An uncrewed aircraft steers with its nose leg, which turns in a bearing block fixed to a plywood frame. Datum: steering axis, and z = 0 at the top of the nose tray.

- Frame: 6 mm plywood, its front face 16 mm behind the axis. It may be drilled, but is weak in bending. A tray at z = -3 to 0 and a floor at z = -85 to -82 stiffen it.
- Leg journal 12 mm, in two flanged plastic bushes: 16 mm outside, 12 mm long, flange 20 x 2 mm, one entering from each end.
- Steering arm's underside at z = +6.5.
- Tray opening: 44 mm wide, reaching 29 mm ahead of the frame. Stay above z = -90.
- Axle at z = -293, 20 mm behind the axis. Landing load there: 305 N up and 245 N rearward, factor 1.5 included.
- Screws must be turned from behind the frame.
- 100 a year, outdoors.

The load acts far below the block and makes about 61 N m at the lower bush. The plywood behind can't take that in bending, so the block should reach its two stiff places. It is 80 mm high, from z = -75.6, near the floor, to z = +4.4, through the tray's opening.

The height also spreads the bushes. Their middles are 68 mm apart, so the upper one takes 61 / 0.068 = 900 N and the lower one 245 N more. That is 1,140 / (12 × 12) = 8 MPa in the plastic. A 50 mm block would bring the upper force to 1,800 N.

The section is a T, milled from 6061-T6 and anodised. A flange 42 mm wide and 12 mm thick lies on the frame. A boss 22 mm wide and 28 mm deep carries the 16 mm bore, with 3 mm of wall at its sides; a full rectangle would only add weight.

Four M4 threads at 30 x 62 mm open toward the frame, so the screws go in from behind.

The model, in build123d:

```python
"""Nose block. Spans the plywood frame from the nose tray to just above the floor; tray and floor take the leg's moment.

The steering axis is x = y = 0, with y forward. Here z = 0 is the block's underside, 75.6 mm below the top of the nose tray.
"""

from build123d import *

PLY_THICK = 6
FRONT_FORMER_Y = 513
NOSE_Y = 532
BLOCK_SIZE, BLOCK_HOLES, BLOCK_FLANGE, BLOCK_BOSS = (42, 28, 80), (30, 62), 12, 22   # the nose leg's bearing block
BUSH_D = 16
X, Y, Z = Vector(1, 0, 0), Vector(0, 1, 0), Vector(0, 0, 1)


def frame(origin, z=Z, x=None):
    """A place with its z along z, and its x as near to x as that allows."""
    z = Vector(z).normalized()
    x = Vector(x) if x is not None else X if abs(z.X) < 0.7 else Y
    return Plane(Vector(origin), x_dir=x - z * x.dot(z), z_dir=z).location


def grid(dx, dy):
    return [(i * dx / 2, j * dy / 2) for i in (-1, 1) for j in (-1, 1)]


NOSE_TRAY_Y = FRONT_FORMER_Y + PLY_THICK / 2
BLOCK_BACK = NOSE_TRAY_Y - NOSE_Y

width, depth, height = BLOCK_SIZE
with BuildPart() as p:
    with BuildSketch():
        with Locations((0, BLOCK_BACK)):
            Rectangle(width, BLOCK_FLANGE, align=(Align.CENTER, Align.MIN))
            Rectangle(BLOCK_BOSS, depth, align=(Align.CENTER, Align.MIN))
    extrude(amount=height)
    Hole(BUSH_D / 2)
    with Locations(*(frame((x, BLOCK_BACK, height / 2 + z), -Y) for x, z in grid(*BLOCK_HOLES))):
        Hole(2, BLOCK_FLANGE)

result = p.part
```
